Where a gripper's cross beam lies on top of a rail at right angles, this part ties the two together. Both are 20 x 20 mm slotted aluminium profile.

Measured from the corner where the beam's side face meets the rail's top:

- The beam's groove runs 10 mm above the rail. The rail's groove runs straight out from the corner, along the middle of its 20 mm top.
- Both take M4 slot nuts, which slide anywhere along their grooves. Cap heads are 7 mm across and 4 mm high.
- Both screws must be reached with a hex key after the part is in place, since the joint is loosened to re-set the gripper.
- In a crash the rail pulls away from the beam with 250 N at the rail screw. Blocks at two of the four joints take the rest.
- 400 a year, as cheap as possible.

Two flat faces at right angles are a stock section, so the bracket is a 15 mm slice of 25 x 25 x 3 mm angle in 6063-T6, sawn and drilled in a jig. It needs no bending or milling.

The upright's hole is fixed by the beam's groove, 10 mm up. The foot's hole is free, and I put it 15 mm out. The foot screw's head then tops out 7 mm above the rail, so a 3 mm key reaches the beam screw above it with just over 1 mm to spare.

That distance sets the stress. The 250 N pull acts 13.5 mm from the middle of the upright, whose section is 15 mm wide and 3 mm thick: 250 x 13.5 / 22.5 = 150 MPa, below the alloy's yield of about 170. A 2 mm wall would reach 350 MPa and bend. The 4.5 mm holes leave the screws some play for squaring the joint.

CAD program (build123d, mm):

```python
"""Angle bracket. The foot runs along X on the rail, the upright along Y on the beam."""

from build123d import *

PROFILE = 20
M4_CLEAR = 4.5
BRACKET_LEG, BRACKET_WIDTH, BRACKET_WALL, BRACKET_FOOT_HOLE = 25, 15, 3, 15  # stock angle 25 x 25 x 3

with BuildPart() as bracket:
    with BuildSketch():
        Rectangle(BRACKET_LEG, BRACKET_WALL, align=Align.MIN)
        Rectangle(BRACKET_WALL, BRACKET_LEG, align=Align.MIN)
    extrude(amount=BRACKET_WIDTH / 2, both=True)
    with Locations(Plane((BRACKET_FOOT_HOLE, 0, 0), z_dir=(0, -1, 0)), Plane((0, PROFILE / 2, 0), z_dir=(-1, 0, 0))):
        Hole(M4_CLEAR / 2, BRACKET_WALL)

result = bracket.part
```
